A servo motor's front shield has a wide opening round the shaft, needed to fit a circlip. This part closes it and holds the shaft seal. Sizes in mm, from the front edge of its pocket.

- Pocket in the aluminium shield: Ø80, 5 deep, ending on a shoulder with a Ø70 opening.
- Shaft seal: 28 x 38 x 5. The shaft's ground track, Ø28, runs from 3.5 in front to 2.9 behind; at 4.5 behind the shaft steps up to Ø35.
- Nothing may stand more than 5 in front.
- The seal must come out forwards with the motor closed.
- IP65, and about 100 °C in use. The part must stay put without screws.
- 5,000 a year.

The seal is as wide as the pocket is deep, and the Ø35 step leaves no room to move it back. So the seat reaches forwards in a hub, 48 across and 4 high, inside the 5 allowed.

The carrier is turned from 6061 tube, since every face is round. It is 80.09 across and is pressed into the 80 pocket with sealant, which fills the turning marks that water could creep through. Shield and carrier are both aluminium, so the fit keeps its grip when warm. The carrier lies on the shoulder, which fixes its depth and lets it be pressed out from behind.

The 38 bore is 5.8 deep, which sinks the seal by 0.8. It ends on a lip with a 33 hole, so the seal has a 2.5 wide stop behind it and an open way out in front. Behind the lip a Ø40 recess clears the Ø35 step, which begins 0.5 inside the carrier.

CAD program (build123d, mm):

```python
"""Seal carrier. It lies flat on a shoulder and stays in when the shield is drawn off its bearing; it can then be pressed out from behind."""

from build123d import *

CARRIER_D, CARRIER_HUB, CARRIER_HUB_FOOT, CARRIER_HUB_H = 80, 48, 52, 4
CARRIER_T, CARRIER_TIGHT, CARRIER_LIP, CARRIER_LIP_T, CARRIER_RECESS = 5, 0.09, 33, 1.5, 40
LIP_SEAL_OD = 38
LIP_SEAL_W = 5
LIP_SEAL_SUNK = 0.8


def half_section(points):
    """The closed outline (radius, z) of a round piece."""
    with BuildSketch(Plane.XZ) as sketch:
        with BuildLine():
            Polyline(*points, close=True)
        make_face()
    return sketch.sketch


CARRIER_R = (CARRIER_D + CARRIER_TIGHT) / 2
LIP_SEAL_SEAT = LIP_SEAL_SUNK + LIP_SEAL_W - CARRIER_HUB_H
CARRIER_OUTSIDE = [(CARRIER_HUB / 2, -CARRIER_HUB_H), (CARRIER_HUB_FOOT / 2, 0), (CARRIER_R, 0), (CARRIER_R, CARRIER_T - 0.8), (CARRIER_R - 0.4, CARRIER_T)]
CARRIER_INSIDE = [
    (LIP_SEAL_OD / 2 + 0.4, -CARRIER_HUB_H), (LIP_SEAL_OD / 2, 1 - CARRIER_HUB_H), (LIP_SEAL_OD / 2, LIP_SEAL_SEAT), (CARRIER_LIP / 2, LIP_SEAL_SEAT),
    (CARRIER_LIP / 2, LIP_SEAL_SEAT + CARRIER_LIP_T), (CARRIER_RECESS / 2, LIP_SEAL_SEAT + CARRIER_LIP_T), (CARRIER_RECESS / 2, CARRIER_T)]

with BuildPart() as carrier:
    revolve(half_section(CARRIER_OUTSIDE + CARRIER_INSIDE[::-1]), Axis.Z)

result = carrier.part
```
